The rod leaves a hydraulic cylinder through this part, which closes the barrel, guides the rod and ends the stroke. Depths are from the barrel's end face.

- Barrel: 50 mm outside and 40 mm bore, with an M44 × 1.5 thread 13 mm deep. The honed bore begins at 18.5 mm.
- A 5 mm oil port opens into the bore at 31 mm and must never be shut off.
- The piston must stop at 33 mm, with 25 kN behind it.
- Rod: 25 mm, chromed, with some side load.
- Pressure up to 330 bar inside, mud and ice outside. Seals must be standard sizes.
- At full retraction, 14.5 mm is free between barrel end and rod eye, of which the eye's weld needs 5 mm.
- It must unscrew for resealing.

The yearly quantity is 400.

Ductile iron turns cleanly into narrow grooves. Spigot, thread, rod bore and seal grooves are cut in one chucking, so they run true to each other.

Depth orders the features. The outer O-ring and its back-up ring need honed bore, and must stay short of the port: their groove lies from 19.6 to 25 mm. Beyond it the gland narrows to a 34 mm nose, 6 mm long, so that oil gets round it from the port. The nose's face stops the piston at about 70 MPa.

Inside, the rod's guide ring sits under the O-ring, because its groove is shallow (28.1 mm). The rod seal needs 33 mm, which would leave 1 mm of wall under the O-ring's 35 mm groove, so it sits under the thread. The wiper's seat is in the 7 mm flange. The bore is 25.4 mm, so the rod runs on its guide and never on iron.

Two 4 mm holes take a pin spanner.

The part in build123d (millimetres):

```python
"""Gland. The shoulder that meets the barrel's end lies at z = 0."""

from build123d import *

STROKE, RESERVE = 83, 1.5  # in service the rod stops that far short of full retraction
TRAVEL = STROKE - RESERVE
EDGE, LEAD_IN = 0.5, 1  # chamfers
RELIEF_WIDTH, RELIEF_DEPTH = 2.5, 1.15  # at the end of each fine thread
BORE, BARREL_D = 40, 50  # honed tube, H8 as sold
BARREL_AT, BARREL_LENGTH = 26, 160  # leaves 7 between wiper and rod eye for the weld in service, 5.5 at full retraction
BARREL_END = BARREL_AT + BARREL_LENGTH
CAP_SPIGOT = 4
GLAND_THREAD = 44
ROD_AT = BARREL_AT + CAP_SPIGOT + RESERVE
STUD_LENGTH = 20
NECK_LENGTH = 20
PISTON_LENGTH = 22
PISTON_AT = ROD_AT + STUD_LENGTH + NECK_LENGTH - PISTON_LENGTH
ROD_GUIDE_ROOT = 28.1
ROD_GUIDE_WIDTH = 9.7
ROD_GUIDE_AT = -23
GLAND_BORE = 25.4  # the rod runs in its guide ring and never meets the iron
GLAND_AT = PISTON_AT + PISTON_LENGTH + TRAVEL  # the piston stops on its nose
GLAND_DEPTH = BARREL_END - GLAND_AT
GLAND_FLANGE, GLAND_THREAD_LENGTH, GLAND_PLAY = 7, 13, 0.1
NOSE_D, NOSE_LENGTH = 34, 6  # lets oil round from the port
GLAND_RING, GLAND_GROOVE, GLAND_GROOVE_AT = (35, 3), 5.4, -22.3  # O-ring 35 x 3, 90 Shore, squeezed 17%, with one back-up ring
ROD_SEAL_D, ROD_SEAL_WIDTH, ROD_SEAL_AT = 33, 6.3, -9  # ISO 5597
WIPER_WIDTH = 5  # seat for a steel-cased wiper 25 x 33
SPANNER_HOLE, SPANNER_R, SPANNER_DEPTH = 4, 21, 4
HANGING = (Align.CENTER, Align.CENTER, Align.MAX)


def section(*points):
    """A half section (radius, z), to revolve about Z."""
    with BuildSketch(Plane.XZ) as sketch:
        Polygon(*points, align=None)
    return sketch.sketch


def ring_section(bore, outside, z0, z1, outer=0.0, inner=0.0):
    """The half section of a ring, with chamfers on its outer and inner edges."""
    r, R = bore / 2, outside / 2
    points = [(r + inner, z0), (R - outer, z0), (R, z0 + outer), (R, z1 - outer), (R - outer, z1), (r + inner, z1), (r, z1 - inner), (r, z0 + inner)]
    return section(*dict.fromkeys(points))


def groove_section(bore, outside, middle, width):
    return ring_section(bore, outside, middle - width / 2, middle + width / 2)


r, n, s, t, R, w = GLAND_BORE / 2, NOSE_D / 2, (BORE - GLAND_PLAY) / 2, GLAND_THREAD / 2, BARREL_D / 2, ROD_SEAL_D / 2
land, floor = NOSE_LENGTH - GLAND_DEPTH, GLAND_FLANGE - WIPER_WIDTH
with BuildPart() as gland:
    revolve(section((r, EDGE - GLAND_DEPTH), (r + EDGE, -GLAND_DEPTH), (n, -GLAND_DEPTH), (n, land), (s - EDGE, land), (s, land + EDGE),
                    (s, -GLAND_THREAD_LENGTH), (t - LEAD_IN, -GLAND_THREAD_LENGTH), (t, LEAD_IN - GLAND_THREAD_LENGTH), (t, 0), (R, 0), (R, GLAND_FLANGE - EDGE), (R - EDGE, GLAND_FLANGE),
                    (w + EDGE, GLAND_FLANGE), (w, GLAND_FLANGE - EDGE), (w, floor), (r, floor)), Axis.Z)
    revolve(ring_section(GLAND_THREAD - 2 * RELIEF_DEPTH, BARREL_D, -RELIEF_WIDTH, 0), Axis.Z, mode=Mode.SUBTRACT)
    revolve(groove_section(GLAND_RING[0], BARREL_D, GLAND_GROOVE_AT, GLAND_GROOVE), Axis.Z, mode=Mode.SUBTRACT)
    revolve(groove_section(0, ROD_SEAL_D, ROD_SEAL_AT, ROD_SEAL_WIDTH), Axis.Z, mode=Mode.SUBTRACT)
    revolve(groove_section(0, ROD_GUIDE_ROOT, ROD_GUIDE_AT, ROD_GUIDE_WIDTH), Axis.Z, mode=Mode.SUBTRACT)
    with Locations((0, 0, GLAND_FLANGE)), PolarLocations(SPANNER_R, 2):
        Cylinder(SPANNER_HOLE / 2, SPANNER_DEPTH, align=HANGING, mode=Mode.SUBTRACT)

result = gland.part
```
